- Holds a mower's wheel bearing on the outside of a 6 mm side plate.
- Datum: the plate's outer face on the axle's centreline; outward is positive.
- The plate has a bored hole of 70 mm, H7. The gearbox's spigot fills its inner 2.5 mm.
- Four M8 threads in the gearbox, on an 85 circle at 45 degrees, are reached through clearance holes in the plate.
- Bearing: sealed, double-row taper, 52 outside, 37 wide, starting at +1. Its play is set for a P7 seat in the housing. The axle's 32 mm collar lies just behind it.
- A shaft seal, 52 outside and 7 wide, sits outboard of the bearing.
- The rotating hub begins at +51 and has a skirt of 67 bore from +43.
- Load: 1,226 N upward at +90, with 736 N sideways at the tyre, 190 below the axis.
- Mud and wet grass.
- Needed: 1,200 a year.

Bearing and seal must run true to each other, so both sit in one 52 mm bore, turned in one set-up. A shoulder at +1 stops the bearing, and a circlip groove at +38 holds it. The seal follows in the same bore.

A 3 mm spigot centres the housing in the plate's hole. With the gearbox's 2.5 mm that uses 5.5 of the 6 mm, so the two cannot meet. The flange is 104 mm across and 8 thick. Its four holes share the gearbox's screws, so housing, plate and gearbox are clamped as one.

The wheel tips the flange with 736 × 0.19 + 1,226 × 0.09 = 250 N m, which is about 1.4 kN a screw. The body is 64 mm across, leaving 6 mm of wall and 4.5 at the groove, and clears the hub's skirt by 1.5. It ends at +49, 2 short of the hub. C45 is zinc-plated against the wet.

CAD program (CadQuery, mm):

```python
"""Bearing housing."""

import cadquery as cq

GEAR_BOLTS = 85
GEAR_PILOT = 70
PILOT_PLAY = 0.04
BEARING_OUTSIDE = 52
BEARING_WIDTH = 37
OUTER_FIT = 0.04
BEARING_AT = 1
BEARING_END = BEARING_AT + BEARING_WIDTH
HOUSING_LENGTH, HOUSING_BODY, HOUSING_FLANGE, HOUSING_FLANGE_THICK = 49, 64, 104, 8
CIRCLIP_GROOVE = 55
CIRCLIP_SLOT = 2.15
METRIC = {3: (5.5, 2, 2.4, 3.4, 0.5), 4: (7, 2.8, 3.2, 4.5, 0.7), 6: (10, 4, 5.2, 6.6, 1), 8: (13, 5.3, 6.8, 9, 1.25), 10: (16, 6.4, 8.4, 11, 1.5), 12: (18, 7.5, 10.8, 13, 1.75), 16: (24, 10, 14.8, 17.5, 2)}
CLEAR = {d: row[3] for d, row in METRIC.items()}


def half_section(points):
    """Radius and height, to be revolved about z."""
    return cq.Workplane("XZ").polyline(points).close()


pilot, flange, body, seat, groove = (GEAR_PILOT - PILOT_PLAY) / 2, HOUSING_FLANGE / 2, HOUSING_BODY / 2, (BEARING_OUTSIDE - OUTER_FIT) / 2, CIRCLIP_GROOVE / 2
housing = half_section([
    (23, -3), (pilot - 0.5, -3), (pilot, -2.5), (pilot, 0), (flange - 0.5, 0), (flange, 0.5), (flange, HOUSING_FLANGE_THICK - 0.5), (flange - 0.5, HOUSING_FLANGE_THICK),
    (body, HOUSING_FLANGE_THICK), (body, HOUSING_LENGTH - 1), (body - 1, HOUSING_LENGTH), (seat + 0.6, HOUSING_LENGTH), (seat, HOUSING_LENGTH - 1),
    (seat, BEARING_END + CIRCLIP_SLOT), (groove, BEARING_END + CIRCLIP_SLOT), (groove, BEARING_END), (seat, BEARING_END), (seat, BEARING_AT), (23, BEARING_AT),
]).revolve(360, (0, 0, 0), (0, 1, 0))
housing = (
    housing.copyWorkplane(cq.Workplane("XY", origin=(0, 0, HOUSING_FLANGE_THICK)))
    .polarArray(GEAR_BOLTS / 2, 45, 360, 4)
    .hole(CLEAR[8])
)

result = housing
```
